The cap of a drone's 16 litre pesticide tank is opened at every refill by a gloved hand, with about 3 N m. It screws onto a neck with a 115 × 3 mm thread that stands 21 mm above its flange, and presses a 3 mm sponge gasket onto a narrow land, 106 to 110 mm in diameter, at the neck's top. In its centre it carries an M12 air valve with a 24 mm flange, under which the 2 mm thick eye of a rubber tether, 17.6 mm inside and 26 mm outside, must swivel freely. The tether's strap, 16 mm wide and fast to the neck, lies flat on the cap's top to 26 mm from the centre, then bows up clear of it; 400 caps are made each year, for sun and chemicals.

PP resists the liquid and moulds well. It must be a black, UV-stabilised grade, as plain PP turns brittle in the sun. At 400 a year I leave the thread out of the tool: a plain core draws straight out, and the lathe then bores and threads the cap. This avoids an unscrewing mould.

The cap is 23 mm high with a 3 mm top. Once the gasket is squeezed to 2.1 mm, the skirt still stops 3 mm above the neck's flange, so the gasket takes the closing force. A 4.5 mm relief above the thread gives the tool room to run out.

Twelve round lobes bring the outside to 122 mm and give a wet glove its grip; 3 N m there is only about 50 N at the rim. A ring and three spokes, 1.2 mm high, stiffen the top. On the outside, spokes would stand 1.2 mm up into the path of the tether's strap and catch its edge as the cap turns. So they lie on the underside, evenly spaced, from 15 to 49 mm from the centre. There they clear the valve's nut and, by 2 mm, the edge of the gasket's 102 mm bore, and they draw with the core. The ring is round and can't catch the strap, so it stands on the outside.

The central boss is 17 mm across and 2.6 mm high. The valve's flange clamps on it and leaves the 2 mm tether eye 0.6 mm of play to turn.

The model, in CadQuery:

```python
"""Filler cap."""

import math
import cadquery as cq

DRAFT = 1


def tan(degrees):
    return math.tan(math.radians(degrees))


NECK_THREAD = 115
NECK_PITCH = 3
CAP_D = 119.5
CAP_T = 3
CAP_H = 23
CAP_LOBES = 12
CAP_LOBE_D = 122
CAP_RING = 96
CAP_RIB = (2.4, 1.2)
NECK_RELIEF = 1.5 * NECK_PITCH
BREATHER_HOLE = 12.2
CAP_BOSS = (17, 2.6)


def thread_relief(thread, pitch, z0, z1):
    """The groove that a threading tool runs out into."""
    return (
        cq.Workplane("XY", origin=(0, 0, z0))
        .circle((thread + 0.4) / 2)
        .circle((thread - 2 * pitch) / 2)
        .extrude(z1 - z0)
    )


def make_filler_cap(threaded=True):
    """Its top on z = 0. Unthreaded, it is the moulding."""
    mouth = NECK_THREAD / 2 if threaded else NECK_THREAD / 2 - 0.6 * NECK_PITCH
    cap = (
        cq.Workplane("XY", origin=(0, 0, -CAP_H))
        .circle(CAP_D / 2 + CAP_H * tan(DRAFT) / 2)
        .extrude(CAP_H, taper=DRAFT)
        .faces(">Z")
        .edges()
        .fillet(2)
    )
    lobe = (
        cq.Workplane("XY", origin=(-(CAP_LOBE_D / 2 - 14), 0, -CAP_H))
        .circle(14)
        .extrude(CAP_H - 3, taper=DRAFT)
    )
    for i in range(CAP_LOBES):
        cap = cap.union(lobe.rotate((0, 0, 0), (0, 0, 1), i * 360 / CAP_LOBES))

    cavity = (
        cq.Workplane("XY", origin=(0, 0, -CAP_H))
        .circle(mouth)
        .extrude(CAP_H - CAP_T, taper=0 if threaded else 0.6)
    )
    ring = (
        cq.Workplane("XY")
        .circle((CAP_RING + CAP_RIB[0]) / 2)
        .circle((CAP_RING - CAP_RIB[0]) / 2)
        .extrude(CAP_RIB[1])
    )
    # the spokes lie under the top, clear of the tether's strap
    spokes = (
        cq.Workplane("XY", origin=(0, 0, -CAP_T))
        .polarArray(32, 0, 360, 3)
        .slot2D(34, CAP_RIB[0])
        .extrude(-CAP_RIB[1])
    )
    boss = cq.Workplane(obj=cq.Solid.makeCone(CAP_BOSS[0] / 2, CAP_BOSS[0] / 2 - 0.1, CAP_BOSS[1]))
    cap = cap.cut(cavity).union(ring).union(spokes).union(boss)
    if threaded:
        cap = cap.cut(thread_relief(NECK_THREAD, NECK_PITCH, -CAP_T - NECK_RELIEF, -CAP_T))
    return cap.cut(cq.Workplane("XY").circle(BREATHER_HOLE / 2).extrude(CAP_H, both=True))


result = make_filler_cap()
```
